Three of these lock the stator of a servo motor's resolver after it has been turned to its null. Radii are from the motor's axis.
- Resolver: rim 36.83 mm across and 2.36 mm thick, followed by a groove 1.98 mm wide with a floor of 34.29 mm diameter. The clamp presses on the rim from within the groove.
- Plate: boss face level with the top of the rim, give or take 0.3 mm. The face bears only outside radius 25 mm; inside that it is 0.5 mm lower.
- Screw: M3 cap screw at radius 22.5 mm, tightened to 0.4 N m.
- With the screws loose, the resolver must still turn.
- A guard starts 5 mm above the boss face, and the screw head takes 3 mm.
- 12,000 a year.

The clamp works as a small bridge: one end on the resolver's rim, the other on the boss outside radius 25 mm, with the screw between. It can tilt, so a rim 0.3 mm high or low is still gripped.

At 0.4 N m an M3 screw pulls about 0.4 / (0.2 × 0.003) = 670 N. The bending moment at the hole is about 670 × 4.1 × 2.5 / 6.6 = 1,040 N mm. The section there is 9 − 3.4 = 5.6 mm wide and 1.5 mm thick, so the stress is near 500 MPa. Soft steel would bend, so the clamp is stamped from C45 and hardened.

The thickness of 1.5 mm enters the 1.98 mm groove freely and leaves 0.5 mm between screw head and guard. The nose ends 0.15 mm short of the groove's floor and laps the rim by 1.1 mm, so it doesn't bind while the resolver is being turned. Its corners are rounded to 0.8 mm, and the outer end is a half circle round the screw.

The model, in CadQuery:

```python
"""Resolver clamp. Its origin is the screw's hole; the nose, toward -X, enters the resolver's groove."""

import cadquery as cq

RESOLVER_GROOVE_D = 34.29
CLAMP_R = 22.5
CLAMP_T = 1.5
CLAMP_W = 9
CLAMP_NOSE_R, CLAMP_CORNER_R = RESOLVER_GROOVE_D / 2 + 0.15, 0.8

clamp = (
    cq.Workplane("XY")
    .moveTo(0, -CLAMP_W / 2)
    .threePointArc((CLAMP_W / 2, 0), (0, CLAMP_W / 2))
    .hLine(-(CLAMP_R - CLAMP_NOSE_R))
    .vLine(-CLAMP_W)
    .close()
    .extrude(CLAMP_T)
    .faces("<X")
    .edges("|Z")
    .fillet(CLAMP_CORNER_R)
    .faces(">Z")
    .workplane(origin=(0, 0, 0))
    .hole(3.4)
)

result = clamp
```
